A taped cable harness of about Ø35 rises through a steel tube in the middle of a robot's base and bends sharply where it enters from below. This part keeps it off the tube's edge while the harness twists 165° each way, all day. The datum is the machined underside of the base's hub, square to the tube. The tube has a 48 mm bore and a Ø60 collar that hangs 5 mm below the datum. Two M4 threads open downward in the hub, 39 mm either side of the axis. An earth screw sits 42 mm from the axis, square to that line, and must stay reachable. The harness needs 40 mm of free bore and a bend of at least 10 mm radius at the mouth. 400 are needed a year, in a dry, enclosed space.

The harness rubs here, so the surface must be smooth and slippery: PA6, moulded. The shape draws straight out of a mould in two halves that part at the mouth, which keeps the tooling simple.

A sleeve with a 2.2 mm wall reaches 25 mm above the datum. It is Ø47.5 where it enters the tube, about 0.25 mm clear all round, and 1° of draft narrows the bore from 43 to 42 mm. The mouth opens in a bell of 10 mm radius, 15 mm below the hub, so the back of the bell clears the tube's collar.

A thin flange carries two Ø9 bosses that stand on the hub outside the collar and take the screws' clamping. Their holes narrow with the draft from Ø5 below to Ø4.5 at the hub, still loose on M4, so the sleeve finds its own place in the tube. The flange is only 34 mm deep on either side of the axis, which leaves the earth screw open.

The model, in CadQuery:

```python
"""J1 liner."""

import math
import cadquery as cq

DRAFT, MOULD_DRAFT = 1.5, 1

LINER_SCREWS = [(-39, 0), (39, 0)]
J1_TUBE_BORE = 48
LINER_R, LINER_WALL, LINER_TOP, LINER_EASE, LINER_BOSS, BELL_R, BELL_END = J1_TUBE_BORE / 2 - 0.1, 2.2, 25, 1, 9, 10, -15
LINER_FLANGE = [(0, -42), (56, 0), (0, 42), (-56, 0)]

inner, back = LINER_R - LINER_WALL, BELL_END + LINER_WALL
lean = (LINER_TOP - BELL_END) * math.tan(math.radians(MOULD_DRAFT))
mouth = inner + BELL_R + 0.5

outline = (
    cq.Sketch()
    .polygon(LINER_FLANGE + LINER_FLANGE[:1])
    .vertices("<Y or >Y").fillet(33).reset()
    .vertices("<X or >X").fillet(10).reset()
)
flange = (
    cq.Workplane("XY", origin=(0, 0, BELL_END))
    .placeSketch(outline)
    .extrude(LINER_WALL, taper=DRAFT)
    .faces("<Z").workplane(origin=(0, 0, BELL_END))
    .hole(2 * mouth)
)

profile = [
    (inner, BELL_END), (mouth, BELL_END), (mouth, back), (LINER_R, back), (LINER_R - lean, LINER_TOP),
    (inner - lean, LINER_TOP),
]
section = (
    cq.Sketch()
    .polygon(profile + profile[:1])
    .vertices(cq.selectors.NearestToPointSelector((inner, BELL_END, 0))).fillet(BELL_R).reset()
    .vertices(cq.selectors.NearestToPointSelector((LINER_R, back, 0))).fillet(BELL_R - LINER_WALL).reset()
    .vertices(cq.selectors.NearestToPointSelector((inner - lean, LINER_TOP, 0))).fillet(LINER_EASE).reset()
)
tube = cq.Workplane("XZ").placeSketch(section).revolve(360, (0, 0, 0), (0, 1, 0))

bosses = (
    cq.Workplane("XY", origin=(0, 0, back))
    .pushPoints(LINER_SCREWS)
    .circle(LINER_BOSS / 2)
    .extrude(-back, taper=DRAFT)
)
holes = (
    cq.Workplane("XY", origin=(0, 0, BELL_END))
    .pushPoints(LINER_SCREWS)
    .circle(5 / 2)
    .extrude(-BELL_END, taper=MOULD_DRAFT)
)

result = flange.union(tube).union(bosses).cut(holes)
```
